A small wiper cleans a camera's window. Please design the arm that joins its hub to its blade and presses the blade on the glass.

Distances run from the hub's axis, heights from the glass. The hub has a groove 5.4 mm wide, open from 3.7 to 12 mm, with its floor at 7.1 mm high. A 2.2 mm tapping screw goes in at 7.5 mm. The blade sits in a stiff holder, 3 mm wide, from 13 to 61 mm, with its top at 5.3 mm high.

Press with about 0.8 N, and at the blade's middle, 37 mm out, so that both ends wipe alike. The wiper sweeps 96°. It may get damp. We need 50 a year.

Arm and spring can be one leaf: 301 spring strip, 5 mm wide and 0.2 thick, laser-cut and bent over a mandrel. It needs no pivot and does not rust.

The leaf is 39 mm long, with a 2.4 mm hole for the hub's screw. Two opposite kinks of 8°, at 20 and 33 mm, bring it 1.8 mm down to the holder. The last 10 mm lie flat on the holder, to be bonded.

The force comes from the first kink, which is bent 22° further than it sits. To straighten that much, the leaf between hub and holder needs 0.8 N at 37 mm: 0.8 × (25² − 4²) / 2 / 633 N mm² = 0.385 rad, or 22°.

The highest stress is where the hub ends: 0.8 × 25 / (5 × 0.2² / 6) = 600 MPa. Hard spring strip bears that; ordinary stainless sheet would stay bent.

Both sums need the leaf held down as far as the hub's end, 12 mm out. The glass pushes it up, the groove is open above, and the screw's 4.2 mm head alone would hold it only to 9.6 mm. The blade would then press with about 0.3 N, at 56 mm, near its outer end. So a stainless steel plate 5 × 8 mm and 1 mm thick, with a 2.4 mm hole, lies under the screw's head and covers the leaf from 4 to 12 mm. It is a piece of its own, laser-cut from sheet, with its hole 3.5 mm from the inner end; the program draws the leaf alone. The screw holds both down against 0.8 × 33 / 3.5 = 7.5 N; one 4.5 mm long still sits 3.3 mm deep in the hub.

The part in FreeCAD (millimetres):

```python
"""Wiper spring, drawn as it sits on the glass; its first kink is bent to 30 degrees, not 8.

y runs out from the hub's axis, and z = 0 is the floor of the hub's groove, 7.1 above the glass.
A separate plate under the screw's head holds the leaf down as far as y = 12.
"""

import math
import FreeCAD as App
import Part
from FreeCAD import Vector

CLEAR = {2: 2.4, 2.5: 2.9, 3: 3.4, 4: 4.5, 5: 5.5, 6: 6.6, 8: 9}


def sin(degrees):
    return math.sin(math.radians(degrees))


def cos(degrees):
    return math.cos(math.radians(degrees))


def k_factor(radius, thickness):
    return 0.38 if radius <= thickness else 0.43 if radius <= 3 * thickness else 0.5


def allowance(angle, radius, thickness):
    return math.radians(abs(angle)) * (radius + k_factor(radius, thickness) * thickness)


LEAF = (5, 0.2)
LEAF_YS = (4, 43)
LEAF_SCREW_Y = 7.5
LEAF_KINKS = (20, 33)
LEAF_SLOPE = 8
LEAF_R = 1


def wiper_spring():
    half, thickness = LEAF[0] / 2, LEAF[1]
    width = allowance(LEAF_SLOPE, LEAF_R, thickness)
    slope = LEAF_KINKS[1] - LEAF_KINKS[0] - width
    between = 2 * LEAF_R + thickness

    # The bends' axes: the first lies below the leaf, the second above it
    first = Vector(-half, LEAF_KINKS[0] - width / 2, -LEAF_R)
    second = first + Vector(0, between * sin(LEAF_SLOPE) + slope * cos(LEAF_SLOPE),
                            between * cos(LEAF_SLOPE) - slope * sin(LEAF_SLOPE))
    tip_y = second.y + LEAF_YS[1] - LEAF_KINKS[1] - width / 2

    def around(axis, radius, angle):
        return axis + Vector(0, radius * sin(angle), radius * cos(angle))

    def surface(radius):
        """The leaf's lower or upper line, at this radius around the first bend's axis."""
        a, b, c = [around(first, radius, k * LEAF_SLOPE / 2) for k in (0, 1, 2)]
        d, e, f = [around(second, radius - between, k * LEAF_SLOPE / 2) for k in (2, 1, 0)]
        start, end = Vector(-half, LEAF_YS[0], a.z), Vector(-half, tip_y, f.z)
        edges = [
            Part.LineSegment(start, a).toShape(),
            Part.Arc(a, b, c).toShape(),
            Part.LineSegment(c, d).toShape(),
            Part.Arc(d, e, f).toShape(),
            Part.LineSegment(f, end).toShape(),
        ]
        return start, end, edges

    low_start, low_end, lower = surface(LEAF_R)
    high_start, high_end, upper = surface(LEAF_R + thickness)
    ends = [Part.LineSegment(low_start, high_start).toShape(), Part.LineSegment(low_end, high_end).toShape()]
    profile = Part.Wire(Part.sortEdges(lower + upper + ends)[0])
    leaf = Part.Face(profile).extrude(Vector(LEAF[0], 0, 0))

    # Round the four upright corners
    corners = [e for e in leaf.Edges if e.BoundBox.XLength < 0.01 and e.BoundBox.YLength < 0.01]
    leaf = leaf.makeFillet(1, corners)

    return leaf.cut(Part.makeCylinder(CLEAR[2] / 2, thickness + 2, Vector(0, LEAF_SCREW_Y, -1)))


result = wiper_spring()
Part.show(result)
```
